- Holds a thermostat's sensing bulb against the underside of a griddle plate, so that it reads the plate.
- Bulb: 6 mm diameter, 120 mm long, on a 1.5 mm capillary. It is pushed in from the front after the plate is in place, and can be drawn out again.
- Datum: the plate's front edge, on the bulb's centreline; y rearward.
- Bulb's middle: y = 266.5.
- Four M6 studs under the plate: x = ±33, y = 81 and 301, each with a collar 7.5 mm across and 1 mm high.
- Heat wall: front face at y = 17, top 2 mm below the plate, with a notch 24 mm wide reaching 11 mm below the plate. Burner flames lie behind it, and the capillary needs cover there.
- Below: a V-shaped guard 22 mm deep on the same studs, with felt between. From y = 326.5 the felt fills the guard up to the plate, and stops the bulb there.
- Plate: up to 232 °C.
- Needed: 4,000 a year.

A bulb that must slide in blind and still touch the plate needs a guide that is also a spring. I fold a 90° V with two flanges from 0.3 mm stainless spring steel 301.

A 6 mm bulb that touches the plate and both flanks needs a V 7.24 mm deep. I make it 6.94 mm, so the bulb must spread it by 0.3 mm and is pressed upward. The contact force is to be tested.

The V runs from y = 7 to y = 326.5. Its mouth is 10 mm ahead of the heat wall, where a hand can find it, and its far end is level with the bulb's. The capillary lies inside it all the way through the hot space.

The flanges make it 84 mm wide. Their 9 mm holes pass the stud collars, so the sheet lies flat on the plate. The bends have a 1.2 mm inside radius, four thicknesses, because hard spring strip cracks in a sharp fold.

The model, in FreeCAD:

```python
"""Bulb clamp.

y = 0 lies 139 mm ahead of the plate's front edge; z = 0 is the plate's underside.
"""

from math import cos, radians, sin, sqrt, tan
import FreeCAD as App
import Part
from FreeCAD import Vector

TROUGH_Y = 55
PLATE_D = 533
TROUGH_W = 84
PLATE_Y = TROUGH_Y + TROUGH_W
SHIELD_Y = 156
BULB_D, BULB_L, BULB_Y = 6, 120, PLATE_Y + PLATE_D / 2
V_W, V_STUD_X, V_STUD_Y = 84, 33, (220, 440)
CLAMP_T, CLAMP_BEND, CLAMP_SET, CLAMP_Y = 0.3, 1.2, 0.3, (SHIELD_Y - 10, BULB_Y + BULB_L / 2)
CLAMP_V = BULB_D / 2 * (1 + sqrt(2)) - CLAMP_SET


def pair(a, about=0):
    return about - a, about + a


def bends(depth, t, radius, flange_r, vee_r):
    """The start, middle and end of the three bends on one face of the V, from +x to -x."""
    c = sqrt(0.5)
    flange_x = depth + (radius + t) * tan(radians(22.5))
    flange_z = -(radius + t)
    vee_z = -depth + radius * sqrt(2)
    flange = [
        Vector(flange_x - flange_r * sin(a), 0, flange_z + flange_r * cos(a))
        for a in (0, radians(22.5), radians(45))
    ]
    bottom = [
        Vector(vee_r * c, 0, vee_z - vee_r * c),
        Vector(0, 0, vee_z - vee_r),
        Vector(-vee_r * c, 0, vee_z - vee_r * c),
    ]
    return [flange, bottom, [Vector(-p.x, 0, p.z) for p in reversed(flange)]]


def bent(start, arcs, end):
    """The edges from start to end, with a line to each bend and an arc round it."""
    edges = []
    for a, middle, b in arcs:
        edges.append(Part.LineSegment(start, a).toShape())
        edges.append(Part.Arc(a, middle, b).toShape())
        start = b
    edges.append(Part.LineSegment(start, end).toShape())
    return edges


def vee(depth, start, end, t, radius):
    """A 90 degree V with two flanges, on the four studs under the plate."""
    upper = bends(depth, t, radius, radius + t, radius)
    lower = bends(depth, t, radius, radius, radius + t)

    top_right, top_left = Vector(V_W / 2, 0, 0), Vector(-V_W / 2, 0, 0)
    low_right, low_left = Vector(V_W / 2, 0, -t), Vector(-V_W / 2, 0, -t)
    edges = bent(top_right, upper, top_left)
    edges.append(Part.LineSegment(top_left, low_left).toShape())
    edges += bent(low_left, [arc[::-1] for arc in reversed(lower)], low_right)
    edges.append(Part.LineSegment(low_right, top_right).toShape())

    profile = Part.Face(Part.Wire(edges))
    profile.translate(Vector(0, start, 0))
    sheet = profile.extrude(Vector(0, end - start, 0))

    holes = [
        Part.makeCylinder(9 / 2, 10, Vector(x, y, -5))
        for x in pair(V_STUD_X) for y in V_STUD_Y
    ]
    return sheet.cut(Part.makeCompound(holes))


result = vee(CLAMP_V, *CLAMP_Y, CLAMP_T, CLAMP_BEND)
Part.show(result)
```
